Lower half of a locking knee, one a year, for a sculpture with working prosthetic legs. The audience should see that the lock has been removed: an empty spring bore on top and the lock pin's empty cross hole at the front.

All positions are from the shin's axis at axle height. The 10 mm axle lies 12 mm behind. It runs in two flanged bushes, 12 mm outside and 9 mm long including a 1 mm flange, one pressed in from each side. The upper half straddles them with a 35 mm slot, whose roof is 11 mm above the axle when the leg is straight. The slot's cheeks then reach 6 mm ahead of the shin's axis. The knee bends by up to 111°.

At the bottom goes a standard pyramid pointing down, its root 17 mm below the axle: 17.5 mm square at its end, 12 mm long, 14° taper a side, dome radius 25 mm.

The axle brings up to 800 N, and a sideways push adds about 40 Nm across the bushes. Keep it light; the drive has little force to spare. Dry indoor use.

The 40 Nm across the bushes sets the width. I fill the slot: 32.8 mm of body, two 1 mm flanges and 0.2 mm of play make 35 mm. The bushes' centres are then 25.8 mm apart and each takes about 1,550 N. Half of the axle's 800 N can add to that, which makes at most 1,950 N, or 22 MPa on the bore. That is modest for a lined bush.

The material is 7075-T6 for low weight and a hard pyramid. The blank is turned, then milled to its waist, nose and pyramid, and reamed for the bushes. The boss round the axle has a 10.5 mm radius, which clears the slot's roof by 0.5 mm.

The spring bore is 15 mm wide and 12 mm deep, 3 mm ahead of the axis, with a shallow 22 mm recess round its mouth. It leaves 1.5 mm to the rear bore, the thinnest wall here, so it can't move back. The 6 mm lock-pin hole crosses the nose, which widens to 39 mm.

CAD program (FreeCAD, mm):

```python
"""Lock knee body."""

import math
import FreeCAD as App
import Part
from FreeCAD import Vector

SETBACK = 12  # the knee's axle lies behind the limb's axis
PYRAMID_TOP, PYRAMID_H, PYRAMID_TAPER, PYRAMID_ROUND = 17.5, 12, 14, 21
PYRAMID_ROOT = PYRAMID_TOP - 2 * PYRAMID_H * math.tan(math.radians(PYRAMID_TAPER))
DOME_R, DOME_DEPTH, DOME_RIM = 25, 22, 17  # the centre lies DOME_DEPTH above the pyramid's root
LOCK_LOW = -17
LOCK_BODY_W = 32.8
LOCK_NOSE_W = 39
LOCK_BOSS_R = 10.5
LOCK_NOSE_Y = -22
LOCK_BORE, LOCK_BORE_RECESS, LOCK_BORE_Y = (15, 12), (22, 1.5), -3
LOCK_PIN, LOCK_PIN_D = (-15.5, 3), 6
BUSH_OD = 12
LEAD_IN = 0.5


def outline(*points):
    """Closed run of edges through points (u, v), the closing line last; a third number rounds that corner."""
    corners = [Vector(p[0], p[1], 0) for p in points]
    starts, ends, arcs = [], [], []
    for i, p in enumerate(points):
        at = corners[i]
        if len(p) == 2:
            starts.append(at)
            ends.append(at)
            arcs.append(None)
            continue
        back = (corners[i - 1] - at).normalize()
        ahead = (corners[(i + 1) % len(corners)] - at).normalize()
        half = back.getAngle(ahead) / 2
        start = at + back * (p[2] / math.tan(half))
        end = at + ahead * (p[2] / math.tan(half))
        middle = at + (back + ahead).normalize() * (p[2] / math.sin(half) - p[2])
        starts.append(start)
        ends.append(end)
        arcs.append(Part.Arc(start, middle, end).toShape())
    edges = []
    for i, arc in enumerate(arcs):
        if arc:
            edges.append(arc)
        edges.append(Part.LineSegment(ends[i], starts[(i + 1) % len(starts)]).toShape())
    return edges


def tangent(point, centre, radius, side):
    """Where the line from a point touches a circle, on its left (1) or right (-1) as seen from the point."""
    reach = math.dist(point, centre)
    angle = math.atan2(point[1] - centre[1], point[0] - centre[0]) - side * math.acos(radius / reach)
    return centre[0] + radius * math.cos(angle), centre[1] + radius * math.sin(angle)


def ear(points, centre, radius):
    """Edges that run counterclockwise through points and close round a boss."""
    onto, off = tangent(points[-1][:2], centre, radius, -1), tangent(points[0][:2], centre, radius, 1)
    boss = Part.Arc(Vector(*onto, 0), Vector(centre[0] + radius, centre[1], 0), Vector(*off, 0))
    return outline(off, *points, onto)[:-1] + [boss.toShape()]


def prism(edges, length):
    """An outline drawn out equally to both sides of the XY plane."""
    solid = Part.Face(Part.Wire(edges)).extrude(Vector(0, 0, length))
    solid.translate(Vector(0, 0, -length / 2))
    return solid


def dome_z(radius):
    """Place of the dome at a radius, from the pyramid's root toward its end."""
    return math.sqrt(DOME_R**2 - radius**2) - DOME_DEPTH


DOME_FLAT = math.sqrt(DOME_R**2 - DOME_DEPTH**2)


def knee_blank(root, flank, end):
    """A knee half as turned: the pyramid's peg, its dome, and a flank (r, z) out to the bar."""
    peg, top = PYRAMID_ROUND / 2, root - PYRAMID_H
    middle = (DOME_FLAT + DOME_RIM) / 2
    foot = Vector(DOME_FLAT, 0, root)
    rim = Vector(DOME_RIM, 0, root - dome_z(DOME_RIM))
    dome = Part.Arc(foot, Vector(middle, 0, root - dome_z(middle)), rim).toShape()
    inner = Part.makePolygon([Vector(0, 0, top), Vector(peg, 0, top), Vector(peg, 0, root), foot])
    outer = Part.makePolygon(
        [rim, Vector(flank[0][0], 0, rim.z)]
        + [Vector(r, 0, z) for r, z in flank]
        + [Vector(flank[-1][0], 0, end), Vector(0, 0, end), Vector(0, 0, top)]
    )
    profile = Part.Face(Part.Wire(inner.Edges + [dome] + outer.Edges))
    return profile.revolve(Vector(0, 0, 0), Vector(0, 0, 1), 360)


def square(size, z):
    """A square wire about the z axis."""
    h = size / 2
    return Part.makePolygon([Vector(-h, -h, z), Vector(h, -h, z), Vector(h, h, z), Vector(-h, h, z), Vector(-h, -h, z)])


def pyramid_cut(root):
    """What is milled from the peg to leave the pyramid."""
    top = root - PYRAMID_H
    pyramid = Part.makeLoft([square(PYRAMID_ROOT, root), square(PYRAMID_TOP, top)], True)
    return Part.makeCylinder(PYRAMID_ROUND, PYRAMID_H, Vector(0, 0, top)).cut(pyramid)


def axle_bore(at, d, wide):
    """A cross bore, countersunk at both mouths."""
    half = [(d / 2, wide / 2 - LEAD_IN), (d / 2 + LEAD_IN + 1, wide / 2 + 1), (0, wide / 2 + 1)]
    points = [Vector(-x, r, 0) for r, x in reversed(half)] + [Vector(x, r, 0) for r, x in half]
    profile = Part.Face(Part.makePolygon(points + points[:1]))
    bore = profile.revolve(Vector(0, 0, 0), Vector(1, 0, 0), 360)
    return bore.translated(Vector(0, *at))


AXLE = (SETBACK, 0)

nose, waist = LOCK_NOSE_W / 2, LOCK_BODY_W / 2
half = [(nose, LOCK_NOSE_Y - 0.5, 2), (nose, -14, 2), (waist, -10, 6.5), (waist, 23, 2)]
plan = prism(outline(*half, *[(-u, v, r) for u, v, r in reversed(half)]), 200)

side = prism(
    ear([(LOCK_NOSE_Y, LOCK_BOSS_R, 4), (LOCK_NOSE_Y, 2, 2), (-18.5, -7, 7), (-18.5, -35), (18.5, -35), (18.5, -11, 7)], AXLE, LOCK_BOSS_R),
    200,
)
side.rotate(Vector(0, 0, 0), Vector(1, 1, 1), 120)  # x to y, y to z

# Turned blank, trimmed to its plan and its side view, with its pyramid
body = knee_blank(LOCK_LOW, [(18, -11), (32, -3)], 11.5)
body = body.common(plan).common(side)
body = body.cut(pyramid_cut(LOCK_LOW))

body = body.cut(axle_bore(AXLE, BUSH_OD, LOCK_BODY_W))
body = body.cut(axle_bore(LOCK_PIN, LOCK_PIN_D, LOCK_NOSE_W))
for d, depth in (LOCK_BORE, LOCK_BORE_RECESS):
    body = body.cut(Part.makeCylinder(d / 2, depth, Vector(0, LOCK_BORE_Y, LOCK_BOSS_R), Vector(0, 0, -1)))

result = body.removeSplitter()
Part.show(result)
```
